- Two of these run front to back in a cabinet frame, one under each side of a tub that holds the wafer-cleaning chamber.
- Each fits an 813 mm gap between frame members of 38 mm square section.
- The tub's 3 mm floor plate lies on the top face. Its M6 screws come from above, on the rail's centre line, at 42, 402 and 742 from the front end. The tub must be removable, and the rail's inside is out of reach.
- Tub, hood and chamber weigh an estimated 130 kg together, so each rail carries about 640 N.
- On the left-hand rail a side panel's latch cams also pull on the inner face, and small brackets join the underside.
- The bay below may be splashed with water, dilute ammonia or isopropanol.
- 50 a year.

Each rail carries half the tub and what stands on it, and must offer three threads on a closed section. I saw it from 38 x 38 x 3 square tube in 316L, 813 mm long, and weld it into the frame.

The middle screw lies almost at mid-span, so the weakest section is also the most loaded one. With the load spread evenly the moment is 640 × 813 / 8 = 65 N m. The hole leaves a section modulus of about 3,600 mm³, which gives 18 MPa.

The three 9 mm holes go through the top wall only and take M6 blind rivet nuts, set from above. A thread cut straight into the 3 mm wall would have three turns. With the holes on the centre line, one drilled rail serves both sides. The flat inner face gives the panel's cams something to pull against.

The model, in CadQuery:

```python
"""Tub rail."""

import cadquery as cq

RIVET_HOLE = {4: 6, 5: 7, 6: 9}
DEPTH = 889
TUBE, TUBE_WALL, TUBE_R = 38, 3, 4
MID = TUBE / 2
SPAN_Y = DEPTH - 2 * TUBE
PLUG = TUBE - 2 * TUBE_WALL
TUB_BOLT_Y = (80, 440, 780)

bore = (
    cq.Workplane("ZX")
    .rect(PLUG, PLUG)
    .extrude(SPAN_Y)
    .edges("|Y")
    .fillet(TUBE_R - TUBE_WALL)
)

rivet_holes = (
    cq.Workplane("XY", origin=(0, 0, MID))
    .pushPoints([(0, y - TUBE) for y in TUB_BOLT_Y])
    .circle(RIVET_HOLE[6] / 2)
    .extrude(-TUBE_WALL)
)

rail = (
    cq.Workplane("ZX")
    .rect(TUBE, TUBE)
    .extrude(SPAN_Y)
    .edges("|Y")
    .fillet(TUBE_R)
    .cut(bore)
    .cut(rivet_holes)
)

result = rail
```
